- Job: joins the front of a sliding tube to a friction joint that carries a mirror.
- Datum: the joint's pivot centre; distances run toward the tube.
- Joint: two hardened plates, 4.4 mm apart, with dimples that hold a 5.5 mm ball. Their end edge is 3.75 mm from the datum. The plates swing 135° each way in their own plane, and about 10° across it before touching this part.
- Tube: brass, 8 mm outside, 7.2 mm bore, starting at 13.5 mm. Three dents will be pushed 0.45 mm into its bore at 16.5 mm.
- When the shaft is closed, a lip with only 0.06 mm of play surrounds the tube from 19 mm; the tube must not swell there.
- Loads: 50 N pull; 10 N sideways, 55 mm beyond the datum on the joint's side.
- Damp toolbox; the ball runs dry. 200,000 a year.

Ball, neck and spigot share one axis, so the stud is turned from 8 mm bright bar in one chucking. Free-cutting 11SMnPb30 suits the volume, and nickel plating protects it. The bar's own diameter makes the collar, flush with the tube.

The neck is 2.8 mm at its thinnest, with a 1.5 mm radius into the ball, so it can tilt 10° in the 4.4 mm gap. It then widens in a hollow cone to 8 mm. Under the side load it rests on a plate's edge about 4 mm from the ball, where it is 3 mm thick: 10 × 59 / 2.6 = 227 MPa.

The spigot is knurled, 7.25 mm across for a 0.05 mm press fit, and 6.5 mm long. A 6.3 mm groove receives the dents. The lead-in is 2.4 mm long, so the tight part ends 1.4 mm ahead of the closed lip.

The part in CadQuery (millimetres):

```python
"""Ball stud. Ball at the origin, spigot along z."""

from math import sqrt
import cadquery as cq

BALL_D = 5.5
NECK_D, NECK_R = 2.8, 1.5  # between the plates
CONE_MID, CONE_MID_D = 8.5, 4.8
CONE_END, COLLAR_END = 12.5, 13.5
INNER_D = 8
WALL = 0.4  # the brass drawn half hard
INNER_BORE = INNER_D - 2 * WALL
SPIGOT_D, SPIGOT_L = INNER_BORE + 0.05, 6.5
LEAD_DEPTH = 0.4
STUD_LEAD_L = 2.4  # long, so that the tube's swelling dies out ahead of the closed lip
DENT_AT = 3
DENT_DEPTH = 0.45
GROOVE_D, GROOVE_W = INNER_BORE - 2 * DENT_DEPTH, 1.85


def stud_outline():
    """Ball, neck, hollow cone and collar as (radius, z) edges, from the ball's pole to the collar's shoulder."""
    neck_centre = cq.Vector(NECK_D / 2 + NECK_R, sqrt((BALL_D / 2 + NECK_R) ** 2 - (NECK_D / 2 + NECK_R) ** 2))
    blend, waist = neck_centre.normalized() * (BALL_D / 2), (NECK_D / 2, neck_centre.y)
    return (
        cq.Workplane("XZ")
        .moveTo(0, -BALL_D / 2)
        .threePointArc((BALL_D / 2, 0), (blend.x, blend.y))
        .tangentArcPoint(waist, relative=False)
        .threePointArc((CONE_MID_D / 2, CONE_MID), (INNER_D / 2, CONE_END))
        .lineTo(INNER_D / 2, COLLAR_END)
    )


def spigot_outline(shoulder, lead):
    """Shank and lead-in as (radius, z), from a shoulder to the axis, before the groove."""
    r, end = SPIGOT_D / 2, shoulder + SPIGOT_L
    return [(r, shoulder), (r, end - lead), (r - LEAD_DEPTH, end), (0, end)]


stud = (
    stud_outline()
    .polyline(spigot_outline(COLLAR_END, STUD_LEAD_L), includeCurrent=True)
    .close()
    .revolve(360, (0, 0, 0), (0, 1, 0))
)
groove = (
    cq.Workplane("XZ")
    .moveTo((GROOVE_D + SPIGOT_D) / 2, COLLAR_END + DENT_AT)
    .rect(SPIGOT_D, GROOVE_W)
    .revolve(360, (0, 0, 0), (0, 1, 0))
)

result = stud.cut(groove)
```
